A show robot has hands that gesture but do not grip. Their fingers are set to a fixed bend at assembly. We need the first bone of the three longer fingers, 6,000 a year.

It is bonded onto a round knuckle of 6.8 mm radius on the hand, bent by 6°. At its far end it carries the next bone, which has a ball socket of 6.85 mm radius. That bone's rim has an 8.7 mm radius, lies level with the ball's centre, and tilts by 13°. Adjacent fingers start 19.6 mm apart.

For adult proportions, put 25 to 35 mm between the two ball centres. The bone bears knocks and handling, not payload, and should be light.

Fixed fingers need no hinges, only joints that can be glued at different angles. A ball and socket allows this with one moulding.

I mould the bone in PC-ABS as a hollow round body, 29 mm between ball centres. Its socket has a 6.85 mm radius, 0.05 mm over the knuckle, for adhesive. The mouth flares at 20°, more than the 6° bend needs.

The far end is a ball of 6.8 mm radius. The body's shoulder stops 2.2 mm short of the ball's centre. The next bone's rim dips 8.7 × sin 13° = 2.0 mm, so it just clears.

At the root the bone is 18.2 mm across, which leaves 1.4 mm between adjacent fingers. It tapers to 16.8 mm, so the cavity draws off toward the tip. One core forms socket and hollow from the open end and leaves 2.2 mm at the tip. No slides are needed.

The part in CadQuery (millimetres):

```python
"""Long finger bone."""

import math
import cadquery as cq

KNUCKLE, KNUCKLE_PLAY = 6.8, 0.05  # radius of the ball that each bone is bonded onto
length, root, end = 29, 9.1, 8.4  # length, radii


def rounded(root, bottom, end, top, radius):
    """Where the rounding between a tapered wall and its flat top starts and ends, as (r, z)."""
    lean = math.atan((root - end) / (top - bottom))
    r, z = end - radius * math.tan(math.pi / 4 - lean / 2), top - radius
    return (r + radius * math.cos(lean), z + radius * math.sin(lean)), (r, top)


def bone_room(depth, end):
    """The socket for the knuckle before, and the cored hollow behind it."""
    r, flare = KNUCKLE + KNUCKLE_PLAY, math.radians(20)
    socket = (
        cq.Workplane("XZ")
        .moveTo(0, -1)
        .lineTo(r / math.cos(flare) + math.tan(flare), -1)
        .lineTo(r * math.cos(flare), r * math.sin(flare))
        .tangentArcPoint((0, r), relative=False)
        .close()
        .revolve(360, (0, 0, 0), (0, 1, 0))
    )
    wall, roof = rounded(5.6, 0, end, depth, end - 0.5)
    hollow = (
        cq.Workplane("XZ")
        .lineTo(5.6, 0)
        .lineTo(*wall)
        .tangentArcPoint(roof, relative=False)
        .lineTo(0, depth)
        .close()
        .revolve(360, (0, 0, 0), (0, 1, 0))
    )
    return socket.union(hollow)


def finger_bone(length, root, end):
    shoulder = length - 2.2
    wall, ledge = rounded(root, -1, end, shoulder, 1.4)
    outside = (
        cq.Workplane("XZ")
        .moveTo(0, -1)
        .lineTo(root, -1)
        .lineTo(*wall)
        .tangentArcPoint(ledge, relative=False)
        .lineTo(KNUCKLE, shoulder)
        .lineTo(KNUCKLE, length)
        .tangentArcPoint((0, length + KNUCKLE), relative=False)
        .close()
        .revolve(360, (0, 0, 0), (0, 1, 0))
    )
    below = cq.Workplane("XY").rect(40, 40).extrude(-5)
    return outside.cut(below).cut(bone_room(length + KNUCKLE - 2.2, 4.7))


result = finger_bone(length, root, end)
```
